- Locks a drone's folding arm open. Worked by hand, often with wet gloves, without tools.
- Datum: plane where the hinge's two stop faces meet, x outward along the arm.
- Inner half: collar 47 mm across, ending at x -24; O-ring, 42 x 2 mm on a 41.8 mm groove floor, at x -21; M45 x 1.5 male thread from x -19.5 to -9.5; then 43.3 mm across up to the datum.
- Outer half: 43.3 mm across up to x 21, then a cone of 30° to the axis down to 39.5 mm. From there to x 84 nothing exceeds 39.5 mm.
- It must pull the faces together and carry 50 N m of bending.
- Released, it slides 50 mm outward, clears the joint and stays on the arm.
- Must not creep loose under vibration.
- Spray and grit; 1,200 a year.

A union nut does all of this in one piece: a thread at one end, a cone at the other. Every working surface is round and must share one axis, so I turn it from 6061 bar.

The internal thread engages 9 mm, six turns. The inside cone bears on the outer half's cone, which centres it and draws the faces shut. Behind the cone the bore is 39.7 mm, so the sleeve slides back over the arm's 39.5 mm parts. The 43.4 mm bore between thread and cone fits closely over both halves.

A 45.2 mm land at the mouth squeezes the O-ring by 0.3 mm a side, and its drag resists creeping. The mouth stops 0.5 mm short of the collar, so the cone seats first.

The grip is a 52 mm band with twelve flutes, 1.6 mm deep. Under them 1.9 mm of wall remains over the thread, stressed to about 16 MPa by the 50 N m.

The model, in FreeCAD:

```python
"""Lock sleeve. A union nut: it screws onto the fork, the hinge's inner half, and its cone draws the stop face of the tongue, the outer half, against the fork's."""

import math
import FreeCAD as App
import Part
from FreeCAD import Vector


def tan(degrees):
    return math.tan(math.radians(degrees))


def turned(profile, axis):
    """Revolves (diameter, height) corners about the axis."""
    points = [axis * height + Vector(0, diameter / 2, 0) for diameter, height in profile]
    half = Part.Face(Part.makePolygon(points + points[:1]))
    return half.revolve(Vector(0, 0, 0), axis, 360)


ALONG_X = Vector(1, 0, 0)  # the sleeve is turned about x, along the arm
HINGE_NOSE = 43.3
LOCK_D = 45
LOCK_THREAD = (-19.5, -9.5)
FORK_COLLAR = (-29, -24)
TONGUE_RING = 39.5
CONE_X, CONE_ANGLE = 21, 30  # the tongue's shoulder, on which the sleeve pulls
SLEEVE_D, SLEEVE_NECK, SLEEVE_BAND, SLEEVE_END = 52, 48.5, (-13, 19), 29
SLEEVE_MOUTH, SLEEVE_THREAD = FORK_COLLAR[1] + 0.5, (LOCK_THREAD[0] + 1, LOCK_THREAD[1] + 3)  # it stops short of the collar
SLEEVE_BORE = HINGE_NOSE + 0.1
SLEEVE_FLANGE = TONGUE_RING + 0.2
FLUTES, FLUTE_D, FLUTE_DEPTH = 12, 10, 1.6


def on_cone(diameter):
    return diameter, CONE_X + (HINGE_NOSE - diameter) / 2 / tan(CONE_ANGLE)


def sleeve_section():
    mouth, (start, end), (first, last), land = SLEEVE_MOUTH, SLEEVE_BAND, SLEEVE_THREAD, LOCK_D + 0.2
    return [(land + 0.8, mouth), (SLEEVE_NECK - 0.6, mouth), (SLEEVE_NECK, mouth + 0.3), (SLEEVE_NECK, start - 4), (SLEEVE_D, start), (SLEEVE_D, end), (SLEEVE_NECK, end + 4), (SLEEVE_NECK, SLEEVE_END - 1),
            (SLEEVE_NECK - 2, SLEEVE_END), (SLEEVE_FLANGE, SLEEVE_END), on_cone(SLEEVE_FLANGE), on_cone(SLEEVE_BORE), (SLEEVE_BORE, last), (LOCK_D, last), (LOCK_D, first), (land, first), (land, mouth + 1)]


mouth = SLEEVE_MOUTH
sleeve = turned(sleeve_section(), ALONG_X)
flute_offset = SLEEVE_D / 2 - FLUTE_DEPTH + FLUTE_D / 2
flutes = []
for i in range(FLUTES):
    angle = 2 * math.pi * i / FLUTES
    base = Vector(mouth, flute_offset * math.cos(angle), flute_offset * math.sin(angle))
    flutes.append(Part.makeCylinder(FLUTE_D / 2, SLEEVE_END - mouth, base, ALONG_X))
sleeve = sleeve.cut(flutes)

result = sleeve
Part.show(result)
```
